- Hand-held main part of a caulking gun; carries trigger, feed and cartridge frame. 100,000 a year, used outdoors.
- Datum: feed-rod axis, x forward, z up, mm. The 8 mm rod runs right through.
- Front: a 45 mm spacer sits at x −3.5. An M14 × 1.5 screw, 15 long, enters there and pulls forward with 1,500 N. An 11.6 mm spring lies behind it.
- Trigger: 5.9 mm pivot pin at (−41.5, −29.7), pushing back with 1,650 N; fork gap 9.2. A second 5.9 mm pin, at (−46, −17.7), drives the plate; the body stops this pin at rest, and the trigger after a swing of 35°.
- Drive plate: 8 thick, 20 wide, z −19.6 to 12, rear face at x −43.3; moves 7.7 forward and needs a rear stop near its top.
- Release lever: 3 thick, 25 wide, with a 6 mm top notch; bears backward at (−69.7, 16) with 1,500 N and needs 1.1 free travel forward. A slider on it, pushed up, brings a 1.8 mm wall in front of the lever at z 11, where the body must then block that travel. A 6.5 mm spring pushes it at z −18.6, where it stops after 2 mm.
- A shop peg and a card's loop need openings.

The body holds many interfaces in one plane, so at this volume I die cast it in aluminium A380, parted in its middle plane with mostly 3° of draft.

A 5.5 mm web links everything. The grip widens to 22 mm for the hand and is hollowed from both sides to save metal. A window lets the drive plate and its pin travel. Its lower rear edge stops the pin, and a lug at its upper rear edge is the plate's stop.

The boss is 24 mm across, with a 12.5 mm bore that clears the spring and room for 18 mm of M14 thread. Its 45 mm flange backs the spacer, and gussets stiffen it. At the pivot the web thickens to 8 mm, which leaves 0.6 mm each side in the fork.

A knob with a heel takes the release lever's backward load, and a pad ahead of it limits the free travel, or blocks all but 0.15 mm of it with the slider up. A 4.5 mm peg centres the lower spring and stops the lever. The top fin has a slot and a round hole for hanging.

The part in build123d (millimetres):

```python
"""Body, lying flat: the brief's z is y here, and z runs across from the middle plane."""

from math import acos, atan2, degrees, hypot, radians, tan
from build123d import *

UPRIGHT = (Align.CENTER, Align.CENTER, Align.MIN)
ROD_D = 8
GUIDE_D, BITE_D = 8.2, 8.13  # the lever's biting hole takes the 8.1 reamer, 0.03 over; the plate's is ground when hard


def bite_angle(land):
    """The slant at which a hole of that length bites the rod."""
    return degrees(acos(ROD_D / hypot(BITE_D, land)) - atan2(land, BITE_D))


FLANGE_X, FLANGE_D, FLANGE_T = -3.5, 45, 4.5
BUSH_THREAD = 14
BUSH_PITCH = 1.5
BUSH_REACH = 15
BOSS_D, BOSS_BORE, TAP_DEPTH = 24, BUSH_THREAD - BUSH_PITCH, BUSH_REACH + 2 * BUSH_PITCH
PIVOT, DRIVE_PIN = (-41.5, -29.7), (-46, -17.7)
PIN_HOLE = 6
PIN_D = PIN_HOLE - 0.1
PLATE_TOP = 12
PLATE_LEAN = 0.8
PLATE_X = DRIVE_PIN[0] + PIN_D / 2 + DRIVE_PIN[1] * tan(radians(PLATE_LEAN))
LUG_X, PIN_STOP_X = PLATE_X - PLATE_TOP * tan(radians(PLATE_LEAN)), DRIVE_PIN[0] - PIN_D / 2
LEVER_X = -69
LEVER_T = 3
LEVER_TOP = 18
NOTCH_W = 6
NOTCH_Z = 12.6
LEVER_SINK = 0.7  # a countersink at the back shortens the hole
SLANT = bite_angle(LEVER_T - LEVER_SINK)


def lever_back(z):
    """Where the slanted lever's rear face lies at that height."""
    return LEVER_X + z * tan(radians(SLANT)) - LEVER_T / 2


KNOB, KNOB_R, KNOB_W = (-75, 13), 4.3, 14
HEEL_Z, NECK_Z = 16, NOTCH_Z + 0.8  # the lever's ears bear on the knob's heel, level with its neck
HEEL_X = lever_back(HEEL_Z)
FREE_TRAVEL = 1.1  # drip-stop: so far the lever rides with the rod
SLIDER_WALL = 1.8
BACK_X = -62  # the body's back
PAD_Z, PAD_PLAY = 11, 0.15  # pushed up, the slider's front wall comes between the lever and the body's pad
PAD_X, STOP_X = lever_back(PAD_Z) + LEVER_T + SLIDER_WALL + PAD_PLAY, lever_back(LEVER_TOP) + LEVER_T + FREE_TRAVEL
PEG_Z, PEG_D, PEG_L = -18.6, 4.5, 4.5
DRAFT, ROOT_R = 3, 1.5
WEB_T, SPINE_W, RIB_W = 5.5, 22, 18  # widths across
PAD_D, PAD_T, HUB_D, HUB_T = 23, 7, 11, 8  # round the pivot
WEB = [(-70.6, NECK_Z, 0.8), (-71, 11, 0.5), (-74, 11, 0.5), (-74, 18.7, 1), (-69, 21.3, 8), (-48, 38.3, 4), (-31.5, 38.3, 4),
       (-6, 20.5, 1.5), (-6, -21, 1.5), (-49, -46, 20), (-54.5, -80, 200), (-62, -118, 200), (-68.5, -150, 10), (-69, -157, 1.5),
       (-74, -155, 1.5), (-75, -138, 10), (-66.5, -75, 10), (-72, -54, 2), (-66, -41.5, 2), (-61, -41.5, 0.5), (-61, PAD_Z, 0.5),
       (PAD_X + 0.5, PAD_Z, 0.5), (PAD_X, NECK_Z, 0.8)]
SPINE = [(BACK_X, 9.5, 1, 0.8, -0.8), (BACK_X, -44, 8, 1, -0.5), (-83, -61, 2.5, 2.8, 0.4), (-68.7, -65, 9, 2.5, 1.5),
         (-73.8, -105, 200, 3, 0), (-81.2, -146, 40, 3.5, 0), (-74.3, -167.2, 2.5, 1, 3.5), (-64.8, -156.5, 2, -2, 0),
         (-68.5, -151, 4, -1, 0), (-58, -85, 20, -1, 0), (-51, -45, 5, -1, 0), (-53.5, 9.5, 1, -1, -0.8)]
SPINE_HOLLOW = [(-58, 20, 5), (-58, -40, 10), (-56.5, -46, 2), (-63, -48.2, 6), (-73, -56, 4), (-64, -65, 12),
                (-67.5, -100, 200), (-74, -148, 30), (-70.5, -160, 4), (-55, -154, 5), (-35, 20, 5)]
TOP_RIB = [(-60, 6, 1.5), (-61.5, 13, 5), (-53, 20, 10), (-25, 20, 6), (-22.5, 9, 1.5), (-27, 9, 1.5), (-29, 14, 1),
           (-51, 14, 7), (-56, 6, 1.5)]
FRONT_RIB, FRONT_RIB_W = [(-30, 17.6, 2), (-30, 21.8, 2), (-4, 21.8, 2), (-4, 17.6, 2)], 9.5
LUG = [(-46, 8, 0.5), (-46, 16, 0.5), (-42, 16, 0.5), (-42, 8, 0.5)]
GUSSET, GUSSET_W = [(-14, -2.2, 1.8), (-14, 2.2, 1.8), (-4, 2.2, 1.8), (-4, -2.2, 1.8)], 40
HEEL_DRAFT = NOTCH_W / 2 * tan(radians(DRAFT))  # the lever's ears bear this far off the parting's outline
HEEL = [(-78, 15.5, 1), (-73.5, 19.3, 3), (HEEL_X + HEEL_DRAFT, 19.3, 1), (HEEL_X + HEEL_DRAFT, HEEL_Z - 0.4, 1), (-74, 10.5, 1)]
LEVER_PAD = [(STOP_X - HEEL_DRAFT, 19.3, 1), (-61, 19.3, 3), (-58, 8, 1), (BACK_X - 0.5, 8, 1), (PAD_X, PAD_Z - 0.5, 1),
             (PAD_X, NECK_Z + 0.2, 1), (STOP_X - HEEL_DRAFT, HEEL_Z, 1)]
WINDOW_X, WINDOW_Z = -25, -21.8
WINDOW = [(-56, 9, 1), (LUG_X, 9, 1), (LUG_X, 15, 1), (WINDOW_X, 15, 4), (WINDOW_X, WINDOW_Z, 4.6),
          (PIN_STOP_X, WINDOW_Z, 2.5), (PIN_STOP_X, -12, 2), (-56, -9, 5)]
FIN_SLOT_AT, FIN_SLOT, FIN_HOLE_AT, FIN_HOLE = (-40.3, 28.2), (16, 9), (-25.4, 26.9), 6.5
FIN_BEVEL = 0.8
EJECTORS, EJECTOR_D, EJECTOR_DEPTH = [(-53, 27), (-19.5, 16), (-18, -18.5), (-61.5, -55)], 4.5, 0.5
KNUCKLE, KNUCKLE_D, RIB_NICK = (-59.5, -44.3), 3, -13


def outline(corners):
    """A side view with round corners."""
    with BuildSketch() as view:
        with BuildLine():
            FilletPolyline(*[c[:2] for c in corners], radius=[c[2] for c in corners], close=True)
        make_face()
    return view.face()


def crowned(corners, width):
    """One half of a handle, curving in from the parting to its side face."""
    levels = [(0, 0), (width / 4, 0.32), (width / 2, 1)]
    views = [Pos(0, 0, h) * outline([(x + k * dx, z + k * dz, r) for x, z, r, dx, dz in corners]) for h, k in levels]
    return Solid.make_loft([view.outer_wire() for view in views])


def drafted(view, height, edge=0, angle=DRAFT):
    """A drafted pad with a rounded top edge."""
    with BuildPart() as pad:
        extrude(view, height)
        draft(pad.faces().sort_by(Axis.Z)[1:-1], Plane.XY, angle)
        if edge:
            fillet(pad.edges().group_by(Axis.Z)[-1], edge)
    return pad.part


def top_rib():
    """The rib over the window, blended into the web."""
    with BuildPart() as rib:
        Box(200, 200, WEB_T)
        web = rib.faces().sort_by(Axis.Z)[-1]
        add(drafted(outline(TOP_RIB), RIB_W / 2, 0.5, angle=6))
        fillet(rib.faces().filter_by(Plane(web)).sort_by(Axis.Z)[1].inner_wires()[0].edges(), ROOT_R)
        split(bisect_by=Plane(web))
    return rib.part


def body_casting():
    """The body before its bores; it lies flat, parted at z = 0."""
    hollow = drafted(outline(SPINE_HOLLOW), (SPINE_W - WEB_T) / 2, ROOT_R, angle=10).mirror(Plane.XY)
    with BuildPart() as body:
        # Grip, web and ribs
        add(crowned(SPINE, SPINE_W))
        add(Pos(0, 0, SPINE_W / 2) * hollow, mode=Mode.SUBTRACT)
        add(drafted(outline(WEB), WEB_T / 2, 0.8))
        add(top_rib())
        add(drafted(outline(FRONT_RIB), FRONT_RIB_W / 2, 0.6, angle=14))
        add(drafted(outline(LUG), PAD_T / 2 + 1))
        add(drafted(outline(HEEL), KNOB_W / 2))
        add(drafted(outline(LEVER_PAD), KNOB_W / 2))
        for at, d, t in ((KNOB, 2 * KNOB_R, KNOB_W), (PIVOT, PAD_D, PAD_T), (PIVOT, HUB_D, HUB_T)):
            with Locations(at):
                Cone(d / 2, d / 2 - t / 2 * tan(radians(DRAFT)), t / 2, align=UPRIGHT)
        with Locations((*KNOB, KNOB_W / 2), (*KNUCKLE, SPINE_W / 2)):
            Cylinder(KNUCKLE_D / 2, 2 * EJECTOR_DEPTH, mode=Mode.SUBTRACT)
        with Locations((BACK_X, RIB_NICK, SPINE_W / 2 + 0.3)):
            Cylinder(1, SPINE_W / 2, rotation=(0, 90, 0), mode=Mode.SUBTRACT)
        # Boss and flange
        with BuildSketch() as boss:
            Polygon((WINDOW_X - 1, 0), (FLANGE_X, 0), (FLANGE_X, FLANGE_D / 2), (FLANGE_X - FLANGE_T, FLANGE_D / 2),
                    (FLANGE_X - FLANGE_T - 1, BOSS_D / 2), (WINDOW_X - 1, BOSS_D / 2), align=None)
            fillet(boss.vertices().filter_by_position(Axis.X, WINDOW_X, FLANGE_X - 1), 1.2)
        revolve(axis=Axis.X, revolution_arc=180)
        with BuildSketch(Plane.YZ.offset(WINDOW_X - 1)) as root:
            Circle(BOSS_D / 2)
            Rectangle(BOSS_D + 4 * ROOT_R, WEB_T)
            fillet(root.vertices().group_by(Axis.X)[1] + root.vertices().group_by(Axis.X)[-2], ROOT_R)
            split(bisect_by=Plane.ZX, keep=Keep.TOP)
        extrude(amount=FLANGE_X - WINDOW_X)
        add(drafted(outline(GUSSET), GUSSET_W / 2, 0.4))
        # Window and hanging holes
        with BuildSketch(mode=Mode.PRIVATE) as openings:
            add(outline(WINDOW))
            with Locations(FIN_SLOT_AT):
                SlotOverall(*FIN_SLOT)
            with Locations(FIN_HOLE_AT):
                Circle(FIN_HOLE / 2)
        for opening in openings.faces():
            add(drafted(opening, BOSS_D / 2 + 0.5, angle=-DRAFT), mode=Mode.SUBTRACT)
        for opening in openings.faces().sort_by(Axis.Y)[1:]:
            add(Pos(0, 0, WEB_T / 2 - FIN_BEVEL) * drafted(opening, FIN_BEVEL + 0.2, angle=-45), mode=Mode.SUBTRACT)
        mirror(about=Plane.XY)
        # The brake spring's peg, which also stops the lever
        with BuildSketch(Plane.YZ.offset(BACK_X + 1)):
            with Locations((PEG_Z, 0)):
                Circle(PEG_D / 2)
        extrude(amount=-PEG_L - 1)
        # Ejector marks
        with Locations(*[(x, z, WEB_T / 2) for x, z in EJECTORS]):
            Cylinder(EJECTOR_D / 2, 2 * EJECTOR_DEPTH, mode=Mode.SUBTRACT)
    return body.part


with BuildPart() as body:
    add(body_casting())
    with Locations(Plane.YZ.offset(FLANGE_X)):
        Hole(BUSH_THREAD / 2, TAP_DEPTH)
        Hole(BOSS_BORE / 2, FLANGE_X - WINDOW_X + 1)
        Hole(GUIDE_D / 2, FLANGE_X - BACK_X + 1)
    with Locations(PIVOT):
        Hole(PIN_HOLE / 2)

result = body.part
```
